In a drone's spray head, this body takes liquid from a hose and holds the valve that stops dripping. Heights are measured down from the boom's axis. A cap above seats at 22 mm, centres on a 20 mm spigot 5 mm high and pulls with an M5 screw reaching 10 mm in. A hose elbow with a G1/8 stud and a captive seal enters from the side at 42 mm. From below, a disc seats at 96 mm, with an M36 × 1.5 plug 15 mm long. Its central post, 11.9 mm in diameter, carries an O-ring at 66 mm, a spring and a 6 mm ball that lifts 2 mm. The spring presses with 0.9 N, and the valve should open near 0.7 bar. The pump can reach 6 bar, with crop chemicals. 200 a year.

Nearly everything lies on one axis, so the body is turned from acetal and only the side port is milled. Acetal holds close bores and needs no coating.

The ball closes a 4 mm way at 52 mm. Its area is 12.6 mm², so 0.9 N opens at 0.7 bar. Below the seat, a 7 mm bore guides the ball with room for its lift.

The post's O-ring seals in a 12 mm bore, with a 1 mm lead-in so the ring is not cut. At 6 bar the disc is then pushed off with only 113 mm² × 0.6 MPa = 68 N. Sealing at the 36 mm thread would make that about 610 N, and the thread would stand in chemicals.

The outside is 46 mm. A 16 mm spot face, 21 mm from the axis, gives the elbow's seal a flat seat, and a 3.5 mm cross hole joins the port to the valve. The M5 thread is 12 mm deep, and its drilled hole ends 3 mm lower, above the liquid way.

The part in build123d (millimetres):

```python
"""Head body."""

from build123d import *

PORT_D = 9.73
PORT_DRILL = 8.8
PORT_DRILLED = 11
PORT_TAPPED = 8
PORT_SPOT = 16
RELIEF_OVER = 0.6  # a thread relief, over the major diameter
LEAD_IN = 0.5
OUTLET_D = 36
OUTLET_PITCH = 1.5
HEAD_D, HEAD_TOP, HEAD_BOTTOM = 46, -22, -96
HEAD_SPIGOT = (20, 5)
HEAD_PORT_Z = -42
HEAD_PORT_FACE = 21
HEAD_TAPPED = 12
WAY_D, WAY_TOP, CROSS_WAY_D = 4, -39, 3.5
VALVE_SEAT_Z = -52
VALVE_BORE = 7
CHAMBER_Z = -70
CHAMBER_TAPPED = 18
GLAND_D = 12
GLAND_TOP = -57
DISC_RELIEF = (33.6, 3)
CUT = Mode.SUBTRACT
ON_BASE = (Align.CENTER, Align.CENTER, Align.MIN)
FLIP = Rot(180, 0, 0)
TO_Y = Rot(-90, 0, 0)


def rod(diameter, start, end, at=Location(), mode=Mode.ADD):
    """A cylinder along the Z of a place."""
    with Locations(at * Pos(0, 0, min(start, end))):
        Cylinder(diameter / 2, abs(end - start), align=ON_BASE, mode=mode)


def lead_in(diameter, at, size=LEAD_IN):
    """The chamfer at the mouth of a bore; Z of the place points out of the bore."""
    with Locations(at * Pos(0, 0, -size)):
        Cone(diameter / 2, diameter / 2 + size, size, align=ON_BASE, mode=CUT)


crown = HEAD_TOP + HEAD_SPIGOT[1]
port = Pos(0, 0, HEAD_PORT_Z) * TO_Y
with BuildPart() as body:
    rod(HEAD_D, HEAD_BOTTOM, HEAD_TOP)
    rod(HEAD_SPIGOT[0], HEAD_TOP, crown)
    chamfer(body.edges().sort_by(Axis.Z)[-1], LEAD_IN)
    rod(5, crown - HEAD_TAPPED, crown, mode=CUT)
    rod(4.2, crown - HEAD_TAPPED - 3, crown, mode=CUT)
    rod(OUTLET_D, HEAD_BOTTOM, HEAD_BOTTOM + CHAMBER_TAPPED, mode=CUT)
    rod(OUTLET_D - OUTLET_PITCH, HEAD_BOTTOM, CHAMBER_Z, mode=CUT)
    rod(OUTLET_D + RELIEF_OVER, HEAD_BOTTOM, HEAD_BOTTOM + DISC_RELIEF[1], mode=CUT)
    rod(GLAND_D, CHAMBER_Z, GLAND_TOP, mode=CUT)
    lead_in(GLAND_D, Pos(0, 0, CHAMBER_Z) * FLIP, 2 * LEAD_IN)
    rod(VALVE_BORE, GLAND_TOP, VALVE_SEAT_Z, mode=CUT)
    rod(WAY_D, VALVE_SEAT_Z, WAY_TOP, mode=CUT)
    rod(CROSS_WAY_D, 0, HEAD_D, port, CUT)
    rod(PORT_DRILL, HEAD_PORT_FACE - PORT_DRILLED, HEAD_D, port, CUT)
    rod(PORT_D, HEAD_PORT_FACE - PORT_TAPPED, HEAD_D, port, CUT)
    rod(PORT_SPOT, HEAD_PORT_FACE, HEAD_D, port, CUT)

result = body.part
```
